- This part joins a toy quadcopter's body to the axle of its two wheels; the axle turns in it.
- Datum: axle centreline at mid-craft, x along the axle, z up.
- Axle: carbon rod, 1 mm, under 300 rpm, no lubricant. It carries the 12.7 g body and breaks when the body is pulled down with about 10 N.
- Collars on the rod: inner faces at x = ±9.0, 2.5 across.
- Canopy roof: seat at z = −1.2. Two openings, x = 0.6 to 4.15 on either side of the middle, y = ±1.56, with lower edges at z = −4.0.
- Battery underneath: nothing below z = −5.4.
- A child must be able to pull it out and push it back without tools. In a fall it must let go before the rod breaks.
- 100,000 a year, at toy cost.

A dry, slow bearing and a spring clip in one piece suit PA6, injection moulded.

The tube is 17.6 mm long with a 1.2 mm bore. A pin that long and thin would be fragile in the mould. So the bore is open below over the middle 14 mm and open above over the last 1.8 mm at each end, and the two mould halves form it between them. The body's weight rests on the closed upper half in the middle.

Four legs go down through the roof's openings. They are 0.5 to 0.6 mm thick, with barbs standing out 0.4 mm. To pass the edge each bends by 0.34 mm over 3.1 mm, a root strain of 1.5 × 0.59 × 0.34 / 3.1² = 3 %, which nylon stands.

The barbs' backs slope at 45°, so a pull cams them inward. I estimate 5 to 8 N to release, to be tested against the rod's 10 N.

The part in CadQuery (millimetres):

```python
"""Axle carrier."""

import math
import cadquery as cq

DRAFT = 1
SHUT_DRAFT = 3  # where the halves of a mould close on each other
CARRIER_L, CARRIER_D, CARRIER_END = 17.6, 2.4, 1.8
CARRIER_BORE = 1.2
SADDLE_L, SADDLE_W, SADDLE_TOP, SADDLE_SEAT = 9.8, 3, -0.55, -1.2
LEG_FROM, LEG_TO = 0.75, 4
WELL_BOTTOM = -4
LEG_BOTTOM = -5.05
LEG_T = 0.52
LEG_BARB = 0.4
LEG_PLAY = 0.06
LEG_BACK = 45  # degrees between the barbs' backs and the pull, so that a child can pull the carrier out
LEG_RAMP = LEG_BARB / math.tan(math.radians(LEG_BACK))
LEG_CATCH = WELL_BOTTOM + LEG_PLAY - LEG_RAMP


def prism(length, width, start, end, draft=DRAFT):
    """An upright prism that narrows from start to end."""
    inset = abs(end - start) * math.tan(math.radians(draft))
    return (
        cq.Workplane("XY", origin=(0, 0, start))
        .rect(length, width)
        .workplane(offset=end - start)
        .rect(length - 2 * inset, width - 2 * inset)
        .loft(ruled=True)
    )


def rod(diameter):
    return cq.Workplane("XY").cylinder(CARRIER_L, diameter / 2).rotate((0, 0, 0), (0, 1, 0), 90)


def carrier_slot_end(z):
    """Where the bore's lower opening gives way to the upper ones."""
    return CARRIER_L / 2 - CARRIER_END - z * math.tan(math.radians(2 * SHUT_DRAFT))


def leg_face(end, top, bottom):
    """A leg (x, z) seen from the nose. It narrows downward, since the halves of the mould close along its edges."""
    (x0, z0), (x1, z1) = (((SADDLE_SEAT - z) * math.tan(math.radians(SHUT_DRAFT)), z) for z in (top, bottom))
    return [(end * x, z) for x, z in ((LEG_FROM + x0, z0), (LEG_TO - x0, z0), (LEG_TO - x1, z1), (LEG_FROM + x1, z1))]


def make_axle_carrier():
    side, bore = SADDLE_W / 2, CARRIER_BORE / 2
    leg = [(side - LEG_T - 0.08, SADDLE_TOP), (side, SADDLE_TOP), (side, LEG_CATCH + LEG_RAMP), (side + LEG_BARB, LEG_CATCH),
           (side + LEG_BARB, LEG_CATCH - 0.08), (side - 0.05, LEG_BOTTOM), (side - LEG_T + 0.02, LEG_BOTTOM)]

    # four barbed legs
    legs = (
        cq.Workplane("YZ")
        .polyline(leg).close()
        .polyline([(-y, z) for y, z in leg]).close()
        .extrude(SADDLE_L / 2, both=True)
    )
    leg_faces = (
        cq.Workplane("XZ")
        .polyline(leg_face(1, 0, LEG_BOTTOM - 1)).close()
        .polyline(leg_face(-1, 0, LEG_BOTTOM - 1)).close()
        .extrude(SADDLE_W, both=True)
    )
    carrier = legs.intersect(leg_faces)

    # tube and saddle
    web = cq.Workplane("XY", origin=(0, 0, SADDLE_TOP)).box(SADDLE_L, CARRIER_D, -SADDLE_TOP, centered=(True, True, False))
    carrier = (
        carrier.union(rod(CARRIER_D))
        .union(prism(SADDLE_L, SADDLE_W, SADDLE_TOP, SADDLE_SEAT))
        .union(web)
    )

    # the bore is open below in the middle and above at the ends, so that it needs no core pin
    x0, x1 = carrier_slot_end(0), carrier_slot_end(-2)
    slot = cq.Workplane("XZ").polyline([(x0, 0), (x1, -2), (-x1, -2), (-x0, 0)]).close().extrude(bore, both=True)
    carrier = carrier.cut(rod(CARRIER_BORE)).cut(slot)
    notch = [(carrier_slot_end(0), 0), (carrier_slot_end(2), 2), (CARRIER_L, 2), (CARRIER_L, 0)]
    for way in (1, -1):
        carrier = carrier.cut(
            cq.Workplane("XZ").polyline([(way * x, z) for x, z in notch]).close().extrude(bore, both=True)
        )
    return carrier


result = make_axle_carrier()
```
